- Carries one 800 A pole through a Z-shaped busway section, from joint to joint. At most 70 W lost hot; 30 kA for 1 s.
- Datum: middle of the section; the cross leg lies along x, and the end legs run to -y at x = -250 and to +y at x = 250.
- In the housing the bar is the outermost of four on edge, 10.5 mm left of the run's centre line. Its neighbour's centre is 7 mm away, with 1 mm of film between them.
- All four poles should come off the same bending tool.
- The housing's side members end 391.5 mm from each corner line.
- At both ends a joint clamps a flat contact 55 high and 6 thick, 25.5 mm left of the centre line. It is bare from 444 to 492 mm and is pushed between splice plates by hand.
- 2,000 a year.

An unbroken copper bar avoids any joint inside the housing, so the contact's 55 x 6 mm section runs the whole way. With 1.5 mm edge radii it has 328 mm². About 1.48 m of it has 0.078 mΩ cold, which loses 50 W, or some 63 W hot. One second at 30 kA warms the hot bar by about 57 K.

It is sawn from flat stock and bent across its thin side. Both elbows have a 10 mm radius to the middle and lie 500 mm apart. These two figures don't depend on the bar's place in the stack, so every pole can use the same tool and stop.

Outside the housing the bar moves 15 mm sideways between 392 and 436 mm, on 19 mm radii, and is straight again before the contact begins.

Bevels 1 mm deep at 30° on both faces lead each tip between the splice plates. Only the contact ends are silvered.

The model, in FreeCAD:

```python
"""Outer bar."""

import math
import FreeCAD as App
import Part
from FreeCAD import Vector

OFFSET = 500
CORNER = OFFSET / 2
BAR_THICK, BAR_HIGH, BAR_EDGE_R = 6, 55, 1.5
BAR_TIP = 492
LEAD_IN, LEAD_ANGLE = 1, 30  # on both faces of each tip
END_PITCH = 17
SPLAY_FROM, SPLAY_TO, SPLAY_R = 396, 432, 19
FILM = 0.5  # two layers of 0.25
ELBOW_R = 10  # to each bar's middle; with one radius the bars stand 3.9 apart in the elbows, which is room for their tape
STACK_PITCH = BAR_THICK + 2 * FILM
OUTER_BAR = 1.5

UP = Vector(0, 0, 1)


def layer_path(left, ends):
    """Corners and bend radii of a layer, from the near end to the far.

    ends: (along, left) of its points on each leg, outward.
    """
    near = [Vector(-CORNER - aside, -along, 0) for along, aside in reversed(ends)]
    far = [Vector(CORNER - aside, along, 0) for along, aside in ends]
    knees = [SPLAY_R] * (len(ends) - 1)
    elbows = [Vector(-CORNER - left, left, 0), Vector(CORNER - left, left, 0)]
    return near + elbows + far, knees + [ELBOW_R, ELBOW_R] + knees


def bar_path(place):
    tight, spread = place * STACK_PITCH, place * END_PITCH
    return layer_path(tight, [(SPLAY_FROM, tight), (SPLAY_TO, spread), (BAR_TIP, spread)])


def bar_side(corners, radii, aside):
    """Edges of the path with its bends, moved so far to its left."""
    edges = []
    start = corners[0] + UP.cross((corners[1] - corners[0]).normalize()) * aside
    for before, corner, after, radius in zip(corners, corners[1:], corners[2:], radii):
        heading = (corner - before).normalize()
        onward = (after - corner).normalize()
        half = heading.getAngle(onward) / 2
        reach = radius * math.tan(half)
        inward = (onward - heading).normalize()
        left, next_left = UP.cross(heading), UP.cross(onward)
        bend_start = corner - heading * reach + left * aside
        bend_middle = corner + inward * (radius / math.cos(half) - radius) + (left + next_left).normalize() * aside
        bend_end = corner + onward * reach + next_left * aside
        edges.append(Part.LineSegment(start, bend_start).toShape())
        edges.append(Part.Arc(bend_start, bend_middle, bend_end).toShape())
        start = bend_end
    edges.append(Part.LineSegment(start, corners[-1] + next_left * aside).toShape())
    return edges


place = OUTER_BAR

corners, radii = bar_path(place)
face, long = BAR_THICK / 2, LEAD_IN / math.tan(math.radians(LEAD_ANGLE))

# The bar on edge, seen from above
left_side = bar_side(corners, radii, face)
right_side = bar_side(corners, radii, -face)
near_tip = Part.makeLine(right_side[0].Vertexes[0].Point, left_side[0].Vertexes[0].Point)
far_tip = Part.makeLine(left_side[-1].Vertexes[-1].Point, right_side[-1].Vertexes[-1].Point)
outline = Part.Wire(left_side + [far_tip] + right_side[::-1] + [near_tip])
outline.translate(Vector(0, 0, -BAR_HIGH / 2))
bent = Part.Face(outline).extrude(Vector(0, 0, BAR_HIGH))

# Round the long edges, not those across the tips
long_edges = [
    e for e in bent.Edges
    if abs(abs(e.CenterOfMass.z) - BAR_HIGH / 2) < 1e-3 and abs(abs(e.CenterOfMass.y) - BAR_TIP) > 1e-3
]
bar = bent.makeFillet(BAR_EDGE_R, long_edges)

# Lead-ins
wedges = []
for corner, turn in ((corners[0], 0), (corners[-1], 180)):
    for points in (
        [(face - LEAD_IN, 0), (face, 0), (face, long)],
        [(-face, 0), (LEAD_IN - face, 0), (-face, long)],
    ):
        profile = Part.makePolygon([Vector(x, y, -BAR_HIGH) for x, y in points + points[:1]])
        wedge = Part.Face(profile).extrude(Vector(0, 0, 2 * BAR_HIGH))
        wedge.Placement = App.Placement(corner, App.Rotation(UP, turn))
        wedges.append(wedge)

result = bar.cut(wedges)
Part.show(result)
```
